Between bottle, pump and spout of a motor-driven burette, this part routes water, ethanol, dilute acid and alkali at 1 bar, or 5 bar if the motor stalls; it is steamed at 121 °C, and 2,000 are made a year. With z up from the bottle's rim (bore 30 mm, 41 mm across), a GL45 collar turns round its foot and presses it on the rim, a housing is keyed to it and clamped at z = 49 mm by an M35 x 1.5 nut, and a glass cylinder 30 mm across, with a groove 0.3 mm deep, stands at z = 39 mm. A 1:10 selector plug lies along x at z = 28 mm, 10 mm thick on the axis and thicker toward +x, and joins the cylinder to an M10 x 1 valve in front or to one below at (6.5, 0); a third such valve, for suction, sits below at (-5, 6.7), and an M6 x 0.75 air inlet enters from behind at z = 17 mm.

PTFE bears all the reagents and the steam, but can't be injection moulded. The block is therefore turned from rod and drilled, and every passage is straight and starts from outside.

The liquid passages are 3 mm wide. The suction passage bypasses the plug and stands 1.5 mm further out than its valve. On the valve's own axis under 0.5 mm of PTFE would remain beside the plug's bore; now it is about 2 mm. Moving the valve out as well would bring its thread within 0.4 mm of the neck's bore.

The cylinder's socket is 0.08 mm tight. A bead in it, 0.3 mm high, snaps into the glass, and an O-ring groove just above the floor does the sealing.

At the bottom a flange 42 mm across and 3 mm thick gives the collar its hold. Two keyways in the sides, 4 mm wide, turn the block with the housing. A 2 mm hole leads air from the inlet down into the bottle.

The part in OpenSCAD (millimetres):

```openscad
// Valve block.

$fn = 144;

PRESS = 0.04;
AXIS_Z = 28;
FLOOR_Z = 39;
SHOULDER_Z = 49;
BLOCK_TOP = 63.5;
BLOCK_R = 19;
FLANGE_R = 21;
FLANGE_H = 3;
NECK_D = 35;
GLASS_D = 30;
// a bead holds the glass, an O-ring seals it
BEAD_Z = 10;
BEAD = 0.3;
SEAL_Z = 40.6;
SEAL_W = 2;
SEAL_DEPTH = 1.2;
// two keys turn the block with the shroud
KEY_Z = 45;
KEY_W = 4;
KEY_DEPTH = 1.4;
PORT = 3;
PLUG_D = 10;
PLUG_TAPER = 0.1;
SPOT_X = 17;
SPOT_D = 17.5;
SUCTION_AT = [-5, 6.7];
INTAKE_AT = [-5, 8.2];
RETURN_AT = [6.5, 0];
VENT_AT = [0, 13];
VALVE_D = 10;
VALVE_PITCH = 1;
POCKET = 11.5;
POCKET_THREAD = 9;
VENT_Z = 17;
VENT_D = 6;
VENT_PITCH = 0.75;
VENT_THREAD = 6.3;
VENT_DEPTH = 8;
AIR_D = 2;
eps = 0.01;

// An upright round.
module rod(d, start, end, at = [0, 0])
    translate([at[0], at[1], start])
        cylinder(d = d, h = end - start);

// A blind hole from z = 0 up, with the drill's point.
module drilled(d, depth)
    rotate_extrude()
        polygon([[0, -eps], [d / 2, -eps], [d / 2, depth], [0, depth + 0.3 * d]]);

BLOCK = [
    [FLANGE_R - 0.5, 0], [FLANGE_R, 0.5], [FLANGE_R, FLANGE_H], [BLOCK_R, FLANGE_H],
    [BLOCK_R, SHOULDER_Z], [NECK_D / 2, SHOULDER_Z],
    [NECK_D / 2, BLOCK_TOP - 1], [NECK_D / 2 - 1, BLOCK_TOP]
];
GLASS_R = GLASS_D / 2;
SOCKET_R = GLASS_R - PRESS;
GLASS_SOCKET = [
    [GLASS_R + 0.4, BLOCK_TOP], [SOCKET_R, BLOCK_TOP - 1.2],
    [SOCKET_R, FLOOR_Z + BEAD_Z + 3.2],
    [SOCKET_R - BEAD, FLOOR_Z + BEAD_Z + 2],
    [SOCKET_R - BEAD, FLOOR_Z + BEAD_Z + 0.6],
    [SOCKET_R, FLOOR_Z + BEAD_Z],
    [SOCKET_R, FLOOR_Z]
];

function plug_r(x) = (PLUG_D + PLUG_TAPER * x) / 2;

// M10 x 1 from z = 0 up, with a plain end for the seat.
module valve_pocket(depth = POCKET) {
    rod(VALVE_D, -eps, POCKET_THREAD);
    rod(VALVE_D - VALVE_PITCH, 0, depth);
}

difference() {
    rotate_extrude()
        polygon(concat([[0, 0]], BLOCK, GLASS_SOCKET, [[0, FLOOR_Z]]));

    // a spot face at each end of the plug's cone, and a keyway above it
    for (side = [0, 180])
        rotate([0, 0, side]) {
            translate([0, 0, AXIS_Z])
                rotate([0, 90, 0])
                    rod(SPOT_D, SPOT_X, BLOCK_R + 1);
            hull()
                for (z = [KEY_Z, KEY_Z + 2 * KEY_W])
                    translate([BLOCK_R - KEY_DEPTH, 0, z])
                        rotate([0, 90, 0])
                            cylinder(d = KEY_W, h = KEY_W);
        }
    translate([-BLOCK_R, 0, AXIS_Z])
        rotate([0, 90, 0])
            cylinder(r1 = plug_r(-BLOCK_R), r2 = plug_r(BLOCK_R), h = 2 * BLOCK_R);

    rod(GLASS_D + 2 * SEAL_DEPTH, SEAL_Z, SEAL_Z + SEAL_W);

    for (at = [SUCTION_AT, RETURN_AT])
        translate(at)
            valve_pocket();
    translate([0, -BLOCK_R, AXIS_Z])
        rotate([-90, 0, 0])
            valve_pocket();

    for (at = [INTAKE_AT, RETURN_AT])
        rod(PORT, -eps, FLOOR_Z + eps, at);
    rod(PORT, AXIS_Z, FLOOR_Z + eps);
    translate([0, 0, AXIS_Z])
        rotate([90, 0, 0])
            rod(PORT, 0, BLOCK_R);

    translate(VENT_AT)
        drilled(AIR_D, VENT_Z);
    translate([0, BLOCK_R, VENT_Z])
        rotate([90, 0, 0]) {
            drilled(VENT_D - VENT_PITCH, VENT_DEPTH);
            rod(VENT_D, -eps, VENT_THREAD);
        }
}
```
